A 100 W motor has to hang in the robot's arm so that its belt can be tensioned, and this is the plate that holds it. Zero is the motor's axis, with x pointing away from the belt's other pulley.

Above lies a 10 mm aluminium plate with a 65 x 44 mm window. The motor stands in it shaft down, its face level with that plate's underside. Slots for M4 screws, 4 mm of travel along x, are centred at x = 3 and 16, 29 mm to each side. The motor has a 40 mm square flange, a 30 mm pilot and two M4 screws on a 46 mm circle, on one diagonal. Posts 14 mm thick stand at x = -14.7, 31 mm to each side. The belt pulls 72 N, 22 mm below the motor's face. The arm is closed, so the motor's heat must leave through your plate.

Heat and threads decide this one, since 72 N x 22 mm is only 1.6 N m. I take 5 mm aluminium sheet, laser-cut, with the threads drilled and tapped in a jig. It stays uncoated, so metal lies on metal against the plate above. Five millimetres gives an M4 thread 1.25 diameters.

Under the motor the plate is a 44 mm square with a 30.2 mm hole for the pilot. The two tensioning pairs need ears 70 mm wide in all. The posts fill the space from x = -21.7 to -7.7, so the ears start at -3, which still leaves 2.7 mm when the motor slides 2 mm that way. The square's edge passes the posts with 2 mm to spare.

The ears have threads, not clearance holes, so the screws go in from above and nobody has to hold a nut underneath.

The model, in FreeCAD:

```python
"""J4 motor plate. Hangs under the screw nut plate, on screws that slide in its slots."""

import math
import FreeCAD as App
import Part
from FreeCAD import Vector

CENTRE = [(0, 0)]
MOTOR_PLATE = 5


def polar(radius, angle):
    return radius * math.cos(math.radians(angle)), radius * math.sin(math.radians(angle))


def circle_of(count, diameter, start=0):
    """Points spaced evenly on a pitch circle."""
    return [polar(diameter / 2, start + 360 * k / count) for k in range(count)]


def both_sides(*points):
    return [(x, side * y) for x, y in points for side in (-1, 1)]


MOTOR_100 = {"pilot": 30, "circle": 46, "screws": 2}  # 40 mm servo flange


def motor_holes(motor):
    return circle_of(motor["screws"], motor["circle"], 45)


# Windows are u0, u1, half
J4_PLATE, J4_PLATE_EARS, J4_PLATE_HOLES = (-22, 22, 22), (-3, 22, 35), both_sides((3, 29), (16, 29))
CORNER = 4
PLATE_MOTOR_HOLES = [(x, -y) for x, y in motor_holes(MOTOR_100)]
PLATE_PILOT = MOTOR_100["pilot"] + 0.2


def window(size, height):
    u0, u1, half = size
    return Part.makeBox(u1 - u0, 2 * half, height, Vector(u0, -half, 0))


def holes(points, diameter, z0, z1):
    return [Part.makeCylinder(diameter / 2, z1 - z0, Vector(x, y, z0)) for x, y in points]


def is_inner_corner(edge):
    """True where the ears meet the plate; these corners stay sharp."""
    centre = edge.CenterOfMass
    return abs(centre.x - J4_PLATE_EARS[0]) < 0.01 and abs(abs(centre.y) - J4_PLATE[2]) < 0.01


plate = window(J4_PLATE, MOTOR_PLATE).fuse(window(J4_PLATE_EARS, MOTOR_PLATE)).removeSplitter()
corners = [e for e in plate.Edges if e.BoundBox.ZLength > MOTOR_PLATE / 2 and not is_inner_corner(e)]
plate = plate.makeFillet(CORNER, corners)
plate = plate.cut(holes(CENTRE, PLATE_PILOT, 0, MOTOR_PLATE))
plate = plate.cut(holes(PLATE_MOTOR_HOLES + J4_PLATE_HOLES, 4, 0, MOTOR_PLATE))

result = plate
Part.show(result)
```
